- Carries the battery racks of an outdoor cabinet and passes their weight to the plinth. One piece must serve three places, 185, 567 and 840 mm behind the cabinet's front.
- Height: it fills the 83 mm between the plinth's top and the underside of the floor.
- Length: the floor's turned-down edges leave 1,673 mm between them.
- Supports, from mid width: a tie 50 mm wide in the middle, and the plinth's ends from 770 mm outward.
- M12 bolts from the plinth enter from below at 805 mm either side, in the front and rear places.
- M8 rack bolts enter from above at 135 and 595 mm either side, in the front and middle places. No nut can be held there.
- Load: two racks with six modules of up to 50 kg each. The modules bring 300 x 9.81 / 4 = 736 N to each rack bolt.
- 600 a year, outdoors under the floor.

Three equal channels suit this better than three special ones. Each has all the holes, and a place leaves unused what it does not need. The beam is laid out as 3 mm galvanised sheet, punched and folded, 1,669 mm long, which leaves 2 mm at each end.

The channel is 50 mm wide and 83 mm high, so its flanges touch both plinth and floor. Between tie and plinth end the clear span is 745 mm. Taken as a simple span, it puts 672 N on the outer support, and the worst moment is under the outer rack bolt: 672 N x 175 mm / 12 cm³ = 10 MPa, with the hole deducted.

The rack bolts screw into drawn collars in the upper flange. At 4.5 mm long they hold more than three turns of M8 and replace loose nuts. In the lower flange, 14 mm holes pass the M12 bolts with 1 mm of play all round.

The model, in CadQuery:

```python
"""Floor beam."""

import cadquery as cq

SKIN = 1.5
PLATE = 2
HEAVY = 3
WIDTH = 1680
PLINTH_H = 205
PLINTH_FOOT = 70
WALL_X = WIDTH / 2 - SKIN
FLOOR_Z = 290
BEAM_W, BEAM_H = 50, FLOOR_Z - PLATE - PLINTH_H
BODY_BOLT_X = WIDTH / 2 - PLINTH_FOOT / 2
RACK_X = 365
RACK_BOLT_X = 230


def collars(body, points, d, t):
    """Drawn and tapped collars. The points lie on the face that the screw enters."""
    length = t + min(t, 0.4 * d, 1.5)
    face = cq.Workplane("XY", origin=(0, 0, BEAM_H)).pushPoints(points)
    bosses = face.circle((d + t) / 2).extrude(-length)
    holes = face.circle(d / 2).extrude(-length)
    return body.union(bosses).cut(holes)


length = 2 * (WALL_X - 2 * PLATE)
channel = (
    cq.Workplane("XY", origin=(0, HEAVY / 2, BEAM_H / 2))
    .box(length, BEAM_W - HEAVY, BEAM_H - 2 * HEAVY)
    .edges("|X and <Y")
    .fillet(HEAVY)
)
beam = (
    cq.Workplane("XY")
    .box(length, BEAM_W, BEAM_H, centered=(True, True, False))
    .edges("|X and <Y")
    .fillet(2 * HEAVY)
    .cut(channel)
)
bolt_holes = (
    cq.Workplane("XY")
    .pushPoints([(s * BODY_BOLT_X, 0) for s in (-1, 1)])
    .circle(14 / 2)
    .extrude(HEAVY)
)
beam = beam.cut(bolt_holes)
beam = collars(beam, [(s * RACK_X + k * RACK_BOLT_X, 0) for s in (-1, 1) for k in (-1, 1)], 8, HEAVY)

result = beam
```
